It closes a drone's controller bay from below and cools the electronics in the propeller's wash, in rain, 5,000 a year. Taking the motor axis and the cover's inner face as datum, it lies in a rebate from x = -36.8 to 30.8 and 41.6 mm wide, widened to 2.75 mm radius round M2.5 screws at (±17.8, ±20.5) and open over 13.3 mm at the outer end, on a gasket round the bay; six transistors giving about 7 W fill 13.3 by 17.2 mm round x = 11.7, their faces 7.3 mm above the datum, and four 10 mm capacitors at x = -12.3 and -1.2, y = ±6.8 end 4.2 mm below it, each group on a soft pad 1.5 mm thick that wants squeezing to 1.1. A lamp on the board at (25.6, -1.4) must show outward through a lens with a 4.5 mm light pipe, 4.4 mm below the datum, and there is 16 mm of room below.

The transistors stand high and the capacitors hang low, so a flat lid would miss the first and hit the second. From a 2 mm plate I raise a pedestal 6.2 mm for the transistors and sink a tub whose floor lies 5.3 mm down. Both leave 1.1 mm for the pads.

Seven fins underneath run lengthwise, 5 mm apart, and the deepest reach 13.7 mm below the inner face. Two pockets from outside hollow the pedestal, so that it has no thick lump to shrink. A nose at the outer end holds the lamp's well and the hole for the light pipe. A rib 1.5 mm high inside the gasket's line keeps the gasket from creeping into the bay.

All this in one piece, at 5,000 a year, suits die casting in A380. The fins have 2 degrees of draft, and the die parts on the plate's underside. With straight sides the plate's edge and the gasket rib would drag in the die, so both narrow upward by 2 degrees too, which takes at most 0.07 mm off each side. Screw and lens holes are drilled afterwards, and only the outside is painted.

The model, in build123d:

```python
"""Cover. The motor axis is at x = y = 0; z = 0 is at the tips of the deepest fins, so the inner face lies at z = 13.7."""

import functools
import math
from build123d import *

FOOT = (Align.CENTER, Align.CENTER, Align.MIN)
DRAFT, CORE_DRAFT, CAST_FILLET = 1.5, 3, 0.6  # die castings: draft outside and inside, inside corners
RIB_X = 17.8
BAY_X = (-35, 29)
BAY_Y = 19
BAY_CORNER = (25.2, 12.6)
BAY_R = 7
BAY_BULGE, REBATE, EAR_R, COVER_PLAY = 4.3, 1.8, 2.75, 0.15
COVER_SCREWS = [(i * RIB_X, j * 20.5) for i in (-1, 1) for j in (-1, 1)]
COVER_Z, COVER_T = 13.7, 2
SPIGOT_H, SPIGOT_W = 1.5, 1.3
FIN_T, FIN_START, FIN_DRAFT = 2, -34, 2
FINS = [(0, 0, 23), (5, 0, 6), (10, 1, 23), (15, 6, 23)]  # y, the height of its edge and the x of its end
NOSE_X, NOSE_Y, NOSE_Z, WING_X, WING_Y, WING_Z = (21.5, 32.8), 6.5, 2.5, (27, 29.5), 12, 5.5
WELL_X, WELL_Y, WELL_Z = (23.6, 27.6), 3.6, 5.2
LENS_Z = 9.3
PIPE_D = 4.5
TUB_GAP, TUB_Z, PEDESTAL_WALL = 1.1, 6, 2.2  # the tub takes the capacitors, the pedestal cools the transistors
BOARD_Z = 22
FET_SIZE = (6, 5.2, 1)
CAPACITOR_XS, CAPACITOR_Y, CAPACITOR_D, CAPACITOR_H = (-12.3, -1.2), 6.8, 10, 12.5
PAD_T, PAD_SQUEEZE, PAD_CORNER = 1.5, 0.4, 2
FET_PAD, FET_PAD_X, FET_PAD_Z = (12.6, 17.4), 11.9, BOARD_Z - FET_SIZE[2] - PAD_T + PAD_SQUEEZE
CAPACITOR_PAD = (CAPACITOR_XS[1] - CAPACITOR_XS[0] + CAPACITOR_D, 2 * CAPACITOR_Y + CAPACITOR_D)
CAPACITOR_PAD_X, CAPACITOR_PAD_Z = sum(CAPACITOR_XS) / 2, BOARD_Z - CAPACITOR_H - PAD_T + PAD_SQUEEZE
CLEAR = {2.5: 2.7, 3: 3.4, 4: 4.5}  # clearance holes


def rounded(corners):
    """A polygon from (x, y, corner radius)."""
    if sum(a[0] * b[1] - b[0] * a[1] for a, b in zip(corners, corners[1:] + corners[:1])) < 0:
        corners = corners[::-1]
    with BuildSketch() as plan:
        Polygon(*[c[:2] for c in corners], align=None)
        for x, y, radius in corners:
            if radius:
                fillet(plan.vertices().sort_by_distance((x, y, 0))[0], radius)
    return plan.sketch


def both_sides(half):
    return half + [(x, -y, r) for x, y, r in reversed(half)]


def bay_plan(grow=0, bulges=True):
    """The controller bay seen from above, grown outward."""
    with BuildSketch() as plan:
        add(rounded(both_sides([(BAY_X[0], BAY_Y, BAY_R), (BAY_CORNER[0], BAY_Y, 3), (BAY_X[1], BAY_CORNER[1], 3)])))
        if bulges:
            with Locations(*COVER_SCREWS):
                Circle(BAY_BULGE, mode=Mode.SUBTRACT)
            fillet([v for v in plan.vertices() if any(abs(math.dist((v.X, v.Y), c) - BAY_BULGE) < 0.01 for c in COVER_SCREWS) and abs(v.Y) > BAY_Y - 0.01], 1.6)
        if grow:
            offset(amount=grow)
    return plan.sketch


def cover_plan(play):
    """The cover's outline; with no play, the rebate that takes it."""
    with BuildSketch() as plan:
        add(bay_plan(REBATE - play, bulges=False))
        with Locations(*COVER_SCREWS):
            Circle(EAR_R - play)
        reach = NOSE_X[1] + (COVER_PLAY - play if play else 1)
        add(rounded(both_sides([(NOSE_X[0], NOSE_Y + COVER_PLAY - play, 0), (reach, NOSE_Y + COVER_PLAY - play, 1.5 + COVER_PLAY - play if play else 0)])))
    return plan.sketch


def tub_plan(grow):
    with BuildSketch() as plan:
        with Locations((CAPACITOR_PAD_X, 0)):
            RectangleRounded(CAPACITOR_PAD[0] + 2 * grow, CAPACITOR_PAD[1] + 2 * grow, PAD_CORNER + grow)
    return plan.sketch


def tub_room():
    """The hollow of the tub, with the taper that leads the capacitors in."""
    with BuildPart() as room:
        extrude(Pos(0, 0, CAPACITOR_PAD_Z) * tub_plan(TUB_GAP - 0.3), FET_PAD_Z - CAPACITOR_PAD_Z + 1, taper=-CORE_DRAFT)
        fillet(room.faces().sort_by(Axis.Z)[0].edges(), CAST_FILLET)
    return room.part


def pedestal_cores():
    """Two pockets hollow the pedestal from outside, on each side of the middle fin."""
    under, inner = COVER_Z - COVER_T, FIN_T / 2 + CAST_FILLET + 0.1
    width = FET_PAD[1] / 2 - PEDESTAL_WALL + 0.8 - inner
    with BuildPart() as cores:
        with BuildSketch(Plane.XY.offset(under)):
            with Locations(*[(FET_PAD_X + 0.5, side * (inner + width / 2)) for side in (-1, 1)]):
                RectangleRounded(FET_PAD[0] - 2 * PEDESTAL_WALL + 0.6, width, 1.5)
        extrude(amount=FET_PAD_Z - PEDESTAL_WALL - under, taper=CORE_DRAFT + 1)
        fillet(cores.edges().group_by(Axis.Z)[-1], CAST_FILLET)
    return cores.part


@functools.cache
def cover_casting():
    under = COVER_Z - COVER_T
    with BuildPart() as casting:
        # Plate and gasket rib; both narrow upward from the parting line on the plate's underside
        lean = math.tan(math.radians(FIN_DRAFT))
        for rise in (0, COVER_T):
            with BuildSketch(Plane.XY.offset(under + rise)):
                add(cover_plan(COVER_PLAY + rise * lean))
        loft(ruled=True)
        for inset, way, mode in ((0.25, 1, Mode.ADD), (0.25 + SPIGOT_W, -1, Mode.SUBTRACT)):
            for rise in (0, SPIGOT_H):
                with BuildSketch(Plane.XY.offset(COVER_Z + rise)):
                    add(bay_plan(-inset - way * rise * lean))
            loft(ruled=True, mode=mode)
        # Pedestal under the transistors
        with BuildSketch(Plane.XY.offset(FET_PAD_Z)):
            with Locations((FET_PAD_X, 0)):
                RectangleRounded(*FET_PAD, PAD_CORNER)
        extrude(amount=COVER_Z - FET_PAD_Z, taper=-CORE_DRAFT)
        # Cooling fins in the propeller's wash, and the tub for the capacitors
        for y, edge, end in FINS:
            with BuildSketch(Plane.XY.offset(under)):
                with Locations(*{((FIN_START + end) / 2, side * y) for side in (-1, 1)}):
                    SlotOverall(end - FIN_START, FIN_T)
            extrude(amount=edge - under, taper=FIN_DRAFT)
        plate = casting.faces().filter_by_position(Axis.Z, under - 0.01, under + 0.01).sort_by(SortBy.AREA)[-1]
        fillet([e for root in plate.inner_wires() for e in root.edges()], CAST_FILLET)
        extrude(Pos(0, 0, under) * tub_plan(TUB_GAP + COVER_T), TUB_Z - under, taper=FIN_DRAFT)
        add(tub_room(), mode=Mode.SUBTRACT)
        add(pedestal_cores(), mode=Mode.SUBTRACT)
        # Nose with the lamp well
        extrude(Pos(0, 0, under) * rounded(both_sides([(NOSE_X[0], NOSE_Y, 1.5), (NOSE_X[1], NOSE_Y, 1.5)])), NOSE_Z - under, taper=DRAFT)
        with BuildSketch(Plane.XY.offset(under)):
            with Locations((sum(WING_X) / 2, 0)):
                SlotOverall(2 * WING_Y, WING_X[1] - WING_X[0], rotation=90)
        extrude(amount=WING_Z - under, taper=FIN_DRAFT)
        with BuildSketch(Plane.XY.offset(COVER_Z + SPIGOT_H)):
            with Locations((sum(WELL_X) / 2, 0)):
                RectangleRounded(WELL_X[1] - WELL_X[0], 2 * WELL_Y, 1.2)
        extrude(amount=WELL_Z - COVER_Z - SPIGOT_H, taper=CORE_DRAFT, mode=Mode.SUBTRACT)
    return casting.part


LENS = Pos(NOSE_X[1] - (COVER_Z - COVER_T - LENS_Z) * math.tan(math.radians(DRAFT)), 0, LENS_Z) * Rot(0, DRAFT, 0) * Plane.YZ.location

with BuildPart() as cover:
    add(cover_casting())
    with Locations(*COVER_SCREWS):
        Cylinder(CLEAR[2.5] / 2, 2 * COVER_Z, align=FOOT, mode=Mode.SUBTRACT)
    with Locations(LENS):
        Cylinder(PIPE_D / 2, 2 * (NOSE_X[1] - WELL_X[1] + 1.3), mode=Mode.SUBTRACT)

result = cover.part
```
